We need the backbone of a sewer camera crawler, 300 a year. Datum: camera axis at the front face; x sideways, y aft, z up, in mm.

- Camera: 4 kg, enters a 64 bore from the front.
- Track carriers, both sides: grooves 16.4 wide, 3 deep, at y = 86, 136, 186, bottoming at x = ±35.5. At z = −23 they take 8 mm pins (y = 86, 186) and a 3/8-16 screw (y = 136) reaching in to x = ±25.8. A 600 N aft pull may act 69 outboard of x = 32.5.
- Chains: ahead of y = 30 stay within x = ±36.5.
- Guard strips, both sides: M3 at y = 33, 118, 203, z = −37.
- Latch: pivots on a fore-and-aft M3 screw at x = 12.5, z = 37; arm at y = 3.3 to 12.7, pad to y = 22.3, x = 31.5; nose enters the bore at x = −4 to 2.
- Lifting loop: 16 wide, on 5 mm shoulder screws at y = 32, 111, z = 37.5; 240 N.
- Rear bulkhead: 62 wide, y = 196 to 220, underside z = −33, two M5 at x = ±18, y = 208.

One piece has to hold the bore, both track faces and the lifting point in line, so I mill it from C360 brass bar and bore it through. Brass cuts cleanly, stainless screws do not gall in it, and its weight helps the tracks grip.

The flanks stand at x = ±32.5, only 0.5 mm outside the bore. I cut windows through that thin band and leave three lands a side, 16 mm wide and 3 mm proud, to carry the track. Pins and screw sit low, at z = −23, where the metal beside the bore is thicker. The offset tow pull tries to peel a carrier off: 600 × 69/58 is about 0.7 kN on the screw, which has nearly 10 mm of thread.

The front collar is 72 mm wide, inside the chains. Behind y = 144 the top is open. A 10 mm thick tongue carries the bulkhead. The chin slopes back to ride over pipe joints.

The model, in FreeCAD:

```python
"""Cradle."""

import FreeCAD as App
import Part
from FreeCAD import Vector
from math import radians, tan

PITCHES = {3: 0.5, 4: 0.7, 5: 0.8, 6: 1, 8: 1.25}
CLEAR = {3: 3.4, 4: 4.5, 5: 5.5, 6: 6.6}
SINK = {3: 6.72, 5: 11.2, 6: 12.6}  # countersinks for ISO 10642 M3 and M5, ISO 7046 M6
UNC_D = 9.525
LAND_Y, LAND_PITCH, LAND_W, LAND_H, LAND_FOOT = 136, 50, 16, 3, -8
LANDS = (-LAND_PITCH, 0, LAND_PITCH)
PIN_D = 8
PIN_IN = 8
ADAPTER_FOOT = -20
STRIP_SCREW_Z = -14
STRIP_THREAD = 7
CRADLE_STRIP_Y = 118
CRADLE_STRIP_SCREWS = (-85, 0, 85)
CRADLE_L, CRADLE_BORE, CRADLE_SIDE, CRADLE_TOP, CRADLE_FLAT, CRADLE_SLOPE = 220, 64, 32.5, 43, 23, 30
SCREW_Z = -23
CRADLE_FOOT = SCREW_Z + ADAPTER_FOOT
COLLAR_X, COLLAR_L, COLLAR_FOOT, CHIN, CHIN_R = 36, 26, -10, (34, -19), 15
WINDOW_X = 12
WINDOW_Z = (-5, 29)
WINDOW_R = 3.2
HOOD_END, HOOD_EDGE, TAIL_TOP, TONGUE_TOP = 144, 10, -10, -33
SLOT_Y, SLOT_W, SLOT_R = (17, 127), 17, 6
LOOP_PINS, LOOP_Z, LOOP_PIN_D, LOOP_BORE, LOOP_BORE_X = (32, 111), 37.5, 5, 9.4, 13.7
LOOP_SEAT = -11
LOOP_SPOT, LOOP_SPOT_X = 7, -20  # their threads are tapped through from starboard
BULKHEAD_Y = 196
BULKHEAD_SCREWS = [(-18, 208), (18, 208)]
PIVOT = (12.5, 37)
PIVOT_DEEP = 21
POCKET_X, POCKET_Y, POCKET_FLOOR, POCKET_R = (-7, 15.5), (3, 13, 23.5), 33, 2
FLOOR_KNEE, FLOOR_FALL, NOSE_WINDOW = 12, 0.5, 4.5

X, Y, Z = Vector(1, 0, 0), Vector(0, 1, 0), Vector(0, 0, 1)


def prism(points, travel):
    return Part.Face(Part.makePolygon(points + points[:1])).extrude(travel)


def edges_along(body, axis):
    return [e for e in body.Edges if abs(e.tangentAt(e.FirstParameter).dot(axis)) > 0.999]


def hole(start, direction, d, depth):
    return Part.makeCylinder(d / 2, depth, start, direction)


def tapped(start, direction, d, depth):
    """A blind thread with its tap drill running on."""
    pitch = PITCHES[d]
    return hole(start, direction, d, depth).fuse(hole(start, direction, round(d - pitch, 1), depth + 2 * pitch))


def countersunk(start, direction, d, depth):
    r = SINK[d] / 2
    return hole(start, direction, CLEAR[d], depth).fuse(Part.makeCone(r, 0, r, start, direction))


def block(x, y, z):
    size = [abs(span[1] - span[0]) for span in (x, y, z)]
    return Part.makeBox(*size, Vector(min(x), min(y), min(z)))


def cradle_edge(x):
    return CRADLE_TOP - (x - CRADLE_FLAT) * tan(radians(CRADLE_SLOPE))


def pocket_floor(x):
    return POCKET_FLOOR - FLOOR_FALL * (x - FLOOR_KNEE)


ribs = [(LAND_Y + y - LAND_W / 2, LAND_Y + y + LAND_W / 2) for y in LANDS]
land_x, land_z, far = CRADLE_SIDE + LAND_H, SCREW_Z + LAND_FOOT, COLLAR_X + 1

outline = [(-COLLAR_X, CRADLE_FOOT), (COLLAR_X, CRADLE_FOOT), (COLLAR_X, cradle_edge(COLLAR_X)), (CRADLE_FLAT, CRADLE_TOP),
           (-CRADLE_FLAT, CRADLE_TOP), (-COLLAR_X, cradle_edge(COLLAR_X))]
cradle = prism([Vector(x, 0, z) for x, z in outline], Y * CRADLE_L)
cradle = cradle.cut(hole(Vector(0, 0, 0), Y, CRADLE_BORE, CRADLE_L))

# rounded chin, hood, open tail and the bulkhead's tongue
outline = [(0, CHIN[1]), (CHIN[0], CRADLE_FOOT), (CRADLE_L, CRADLE_FOOT), (CRADLE_L, TONGUE_TOP), (BULKHEAD_Y, TONGUE_TOP), (BULKHEAD_Y, TAIL_TOP),
           (HOOD_END, TAIL_TOP), (HOOD_END, CRADLE_TOP - HOOD_EDGE), (HOOD_END - HOOD_EDGE, CRADLE_TOP), (0, CRADLE_TOP)]
side = prism([Vector(-far, y, z) for y, z in outline], X * (2 * far))
chin = min(edges_along(side, X), key=lambda e: e.CenterOfMass.distanceToPoint(Vector(0, 0, CHIN[1])))
cradle = cradle.common(side.makeFillet(CHIN_R, [chin]))

for s in (1, -1):
    cradle = cradle.cut(block((s * land_x, s * far), (COLLAR_L, CRADLE_L), (CRADLE_FOOT, CRADLE_TOP)))

    # the flank, round collar and lands
    outline = [(0, CRADLE_FOOT), (CRADLE_L, CRADLE_FOOT), (CRADLE_L, CRADLE_TOP), (COLLAR_L, CRADLE_TOP), (COLLAR_L, COLLAR_FOOT), (0, COLLAR_FOOT)]
    flank = prism([Vector(s * CRADLE_SIDE, y, z) for y, z in outline], X * (s * (far - CRADLE_SIDE)))
    for rib in ribs:
        flank = flank.cut(block((s * CRADLE_SIDE, s * far), rib, (land_z, CRADLE_TOP)))
    cradle = cradle.cut(flank)

    for y0, y1 in ((COLLAR_L, ribs[0][0]), (ribs[0][1], ribs[1][0])):  # windows
        window = block((s * WINDOW_X, s * far), (y0, y1), WINDOW_Z)
        cradle = cradle.cut(window.makeFillet(WINDOW_R, edges_along(window, X)))

    inward = Vector(-s, 0, 0)
    for y in LANDS[::2]:
        cradle = cradle.cut(hole(Vector(s * land_x, LAND_Y + y, SCREW_Z), inward, PIN_D, PIN_IN))
    cradle = cradle.cut(hole(Vector(s * land_x, LAND_Y, SCREW_Z), inward, UNC_D, land_x))
    for y in CRADLE_STRIP_SCREWS:
        start = Vector(s * CRADLE_SIDE, CRADLE_STRIP_Y + y, SCREW_Z + STRIP_SCREW_Z)
        cradle = cradle.cut(tapped(start, inward, 3, STRIP_THREAD))

# the loop's slot
slot = block((-SLOT_W / 2, SLOT_W / 2), SLOT_Y, (0, CRADLE_TOP))
cradle = cradle.cut(slot.makeFillet(SLOT_R, edges_along(slot, Z)))

for y in LOOP_PINS:
    start = Vector(far, y, LOOP_Z)
    cradle = cradle.cut(hole(start, -X, LOOP_BORE, far - LOOP_BORE_X))
    cradle = cradle.cut(hole(start, -X, LOOP_PIN_D + 0.1, far - LOOP_SEAT))
    cradle = cradle.cut(hole(start, -X, 4, far - LOOP_SPOT_X))
    cradle = cradle.cut(hole(Vector(-far, y, LOOP_Z), X, LOOP_SPOT, far + LOOP_SPOT_X))

# the latch's pocket
corners = [(POCKET_X[0], POCKET_Y[1]), (POCKET_X[0], POCKET_Y[0]), (POCKET_X[1], POCKET_Y[2])]
outline = [corners[0], corners[1], (far, POCKET_Y[0]), (far, POCKET_Y[2]), corners[2], (POCKET_X[1], POCKET_Y[1])]
plan = prism([Vector(x, y, 0) for x, y in outline], Z * CRADLE_TOP)
plan = plan.makeFillet(
    POCKET_R,
    [e for e in edges_along(plan, Z) if (round(e.CenterOfMass.x, 3), round(e.CenterOfMass.y, 3)) in corners],
)
outline = [(-far, POCKET_FLOOR), (FLOOR_KNEE, POCKET_FLOOR), (far, pocket_floor(far)), (far, CRADLE_TOP), (-far, CRADLE_TOP)]
floor = prism([Vector(x, 0, z) for x, z in outline], Y * COLLAR_L)
cradle = cradle.cut(plan.common(floor))

# the way for its nose
nose = block((POCKET_X[0], NOSE_WINDOW), POCKET_Y[:2], (0, CRADLE_TOP))
cradle = cradle.cut(nose.makeFillet(POCKET_R, edges_along(nose, Z)))

pivot = Vector(PIVOT[0], 0, PIVOT[1])
cradle = cradle.cut(countersunk(pivot, Y, 3, POCKET_Y[0]))
cradle = cradle.cut(tapped(pivot, Y, 3, PIVOT_DEEP))

for x, y in BULKHEAD_SCREWS:
    cradle = cradle.cut(countersunk(Vector(x, y, CRADLE_FOOT), Z, 5, TONGUE_TOP - CRADLE_FOOT))

result = cradle.removeSplitter()
Part.show(result)
```
